- Holds the lifting shaft of a cabinet's window. One design serves three places: at a gearmotor, at a spring motor, and at a plain bearing with a drum lock. 900 a year.
- Datum: the shaft's centre, and the face F on which the motors bear.
- Behind: a vertical 2 mm steel wall, 128.4 mm from the shaft. It has M5 nuts 33 mm above and below shaft height, 22 mm beyond F on the side away from the motors.
- Both motors: four M4 threads on a 34 mm square about the shaft.
- Bearing bush: pressed into a 16 mm bore.
- Drum lock: M8 x 1 thread, 15.5 mm in front of the shaft.
- At the gearmotor and at the plain bearing, a cable drum begins 6 mm beyond F.
- Loads: up to 185 N downward from a cable, 16 mm beyond F; 2.9 N m from the spring motor.

All three places share one hole pattern, so a single part covers them: a 16 mm bore, four 4.5 mm motor holes and the M8 x 1 thread. Holes that a place doesn't need stay empty.

The bracket is 3 mm DC01 steel, laser-cut with one bend and zinc-plated. The bore is reamed for the bush and the lock's thread is tapped. A 3 mm web leaves 3 mm before the drum for the bush's collar.

The web stands upright, in line with the cable's pull, and tapers from 88 mm at the wall to 54 mm at the shaft. The web's bending at the wall is small: 185 x 125 / 3,870 = 6 MPa. The cable's offset twists the web more. 185 N on 14.5 mm gives about 20 MPa across the motor holes.

The foot is 34 x 88 mm and has two 5.5 mm holes for the wall's nuts. It is stressed the most. About the foot's lower edge, the upper screw pulls with 185 x 128.4 / 77 = 308 N, 20.5 mm beside the web's middle. On the foot's upper half, less the hole, that gives 308 x 20.5 / 58 = about 110 MPa. DC01 yields at 140 MPa or more, so the foot holds, but with far less to spare than the web.

The model, in CadQuery:

```python
"""Drive bracket."""

from math import cos, radians, sin
import cadquery as cq

STIFF = 2
PLATE = 3
LEAN = 9
FRONT_X = 755
BAY_X = 425
SASH_OUT = 15
EYE_T = 2.5
CABLE_OUT = SASH_OUT + 6 + EYE_T / 2
DRUM = 20
SHAFT_UP = 1290
MOTOR_HOLES = [(a * 17, b * 17) for a in (-1, 1) for b in (-1, 1)]
LOCK_R = 15.5
BOTH = (-1, 1)
CLEAR = {3: 3.4, 4: 4.5, 5: 5.5, 6: 6.6, 8: 9}

AXLE_X = FRONT_X - SHAFT_UP * sin(radians(LEAN)) + (CABLE_OUT - DRUM) * cos(radians(LEAN))
REACH = AXLE_X - BAY_X - STIFF
BRACKET_SCREWS = [(22, k * 33) for k in BOTH]

# Bent strip, to an inside radius of one thickness
strip = (
    cq.Workplane("XY")
    .moveTo(-REACH, 34)
    .lineTo(-REACH, 2 * PLATE)
    .tangentArcPoint((2 * PLATE - REACH, 0), relative=False)
    .lineTo(20 - REACH, 0)
    .lineTo(20 - REACH, PLATE)
    .lineTo(2 * PLATE - REACH, PLATE)
    .tangentArcPoint((PLATE - REACH, 2 * PLATE), relative=False)
    .lineTo(PLATE - REACH, 34)
    .close()
    .extrude(88 / 2, both=True)
)

# Flat with an outline in x and z
flat = (
    cq.Workplane("XZ")
    .polyline([(20 - REACH, -44), (-30, -27), (27, -27), (27, 27), (-30, 27), (20 - REACH, 44)])
    .close()
    .extrude(-PLATE)
)

result = (
    strip.union(flat)
    .copyWorkplane(cq.Workplane("XZ"))
    .pushPoints([(0, 0)])
    .hole(16)
    .pushPoints(MOTOR_HOLES)
    .hole(CLEAR[4])
    .pushPoints([(LOCK_R, 0)])
    .hole(8)  # M8 x 1
    .copyWorkplane(cq.Workplane("YZ", origin=(PLATE - REACH, 0, 0)))
    .pushPoints(BRACKET_SCREWS)
    .hole(CLEAR[5])
)
```
